This part closes the gear case of a vacuum's side brush and carries the motor on top. Datum: the spindle's axis and the plane of the case's rim; x runs toward the motor.

- Case rim: a slot shape of 11.5 mm radius from x 0 to 35.25, with 12.5 radius at the motor's end.
- Spindle: a nylon stub, 3.35 mm at its tip, ends 0.6 below the rim and needs a bearing. It turns at 150 rpm with about 3 N sideways.
- Gear at x 11.75: top 4.2 below the rim; its 2 mm pin ends 0.3 below.
- Gear at x 23.5: top 0.9 below; its pin ends 0.5 above.
- Motor at x 35.25: 32 mm across, 44 g, two M2 threads 17 apart across x. Its shaft is 6 long, and its 6.9 mm pinion must cover the last gear from 0.9 to 3.4 below the rim.
- Chassis screws, 2.2 mm, at x 15.5, y ±14.5.

100,000 a year, in household dust.

One flat plate does most of the work. At 1.8 mm thick it lets the 6 mm shaft reach 4.2 below the rim, enough for the pinion to cover its gear. It follows the case's outline, with two ears for the chassis screws, so the same screws clamp cover and case.

Bosses hang from the plate. Those over the gears stop 0.15 mm above them and hold them down. Their 2.05 mm bores support the pins' upper ends and stay blind, with 1 mm of plate left over them against dust.

The spindle's stub runs in a socket of 3.65 mm, 0.3 more than the stub. This bearing is why the whole cover is acetal: it runs dry against nylon, with no bush to fit. The motor's pinion passes a 7.4 mm hole, with a 2.2 mm screw hole on each side. All of it draws straight out of the mould.

The part in CadQuery (millimetres):

```python
"""Brush cover. z runs up from the floor under the vacuum, so the case's rim lies at CASE_TOP, 24.6."""

import math
import cadquery as cq

DRAFT = 0.6
SMALL_HOLE = 2.4
PIN_D = 2
FLOOR_TOP = 12.5
MOTOR_SCREWS = [(0, -8.5), (0, 8.5)]
BRUSH_GEARS = (0.5, 11, 36, 0.35)
BRUSH_STEP = BRUSH_GEARS[0] * (BRUSH_GEARS[1] + BRUSH_GEARS[2]) / 2
BRUSH_L = 3 * BRUSH_STEP
BRUSH_GEAR_Z = (23.7, 20.4)
BRUSH_PIN_Z = (13.3, FLOOR_TOP)
CASE_R = 11.5
CASE_TOP = 24.6
BRUSH_MOTOR_Z = 26.4
BRUSH_EARS = [(15.5, -14.5), (15.5, 14.5)]


def slope(height, draft=DRAFT):
    return abs(height) * math.tan(math.radians(draft))


def post(place, d, z0, z1):
    """Round boss or cored hole, d across at z1 and wider toward z0."""
    x, y = place
    way = cq.Vector(0, 0, 1 if z1 > z0 else -1)
    cone = cq.Solid.makeCone(d / 2 + slope(z1 - z0), d / 2, abs(z1 - z0), cq.Vector(x, y, z0), way)
    return cq.Workplane(obj=cone)


def cored(place, d, z0, z1):
    """Deep moulded hole that opens at z0; d holds 3 mm in."""
    return post(place, d - 2 * slope(abs(z1 - z0) - 3), z0, z1)


ORIGIN = (0, 0)
BRUSH_PINS = [(2 * BRUSH_STEP, 0), (BRUSH_STEP, 0)]
BRUSH_MOTOR_AT = (BRUSH_L, 0)
THICKNESS = BRUSH_MOTOR_Z - CASE_TOP

base = cq.Workplane("XY", origin=(0, 0, CASE_TOP))
ears = (
    base.center(BRUSH_EARS[0][0], 0)
    .slot2D(2 * BRUSH_EARS[1][1] + 5.6, 5.6, 90)
    .extrude(THICKNESS)
)
cover = (
    base.center(BRUSH_L / 2, 0)
    .slot2D(BRUSH_L + 2 * CASE_R, 2 * CASE_R)
    .extrude(THICKNESS)
    .union(base.pushPoints([BRUSH_MOTOR_AT]).circle(CASE_R + 1).extrude(THICKNESS))
    .union(ears)
)

for pin, z in zip(BRUSH_PINS, BRUSH_GEAR_Z):
    cover = cover.union(post(pin, 4.2, CASE_TOP, z + 0.15))
cover = cover.union(post(ORIGIN, 6.4, CASE_TOP, BRUSH_GEAR_Z[1] + 0.6))
cover = cover.cut(cored(ORIGIN, 3.65, BRUSH_GEAR_Z[1] + 0.6, CASE_TOP - 0.4))

pin_holes = (
    cq.Workplane("XY", origin=(0, 0, FLOOR_TOP))
    .pushPoints(BRUSH_PINS)
    .circle((PIN_D + 0.05) / 2)
    .extrude(BRUSH_PIN_Z[0] + 12.1 - FLOOR_TOP)
)
cover = cover.cut(pin_holes)

cover = (
    cover.faces(">Z")
    .workplane(origin=(0, 0, BRUSH_MOTOR_Z))
    .pushPoints(BRUSH_EARS)
    .hole(SMALL_HOLE)
    .faces(">Z")
    .workplane(origin=(0, 0, BRUSH_MOTOR_Z))
    .pushPoints([BRUSH_MOTOR_AT])
    .hole(7.4)  # passes the pinion
    .faces(">Z")
    .workplane(origin=(0, 0, BRUSH_MOTOR_Z))
    .pushPoints([(BRUSH_L, y) for _, y in MOTOR_SCREWS])
    .hole(2.2)
)

result = cover
```
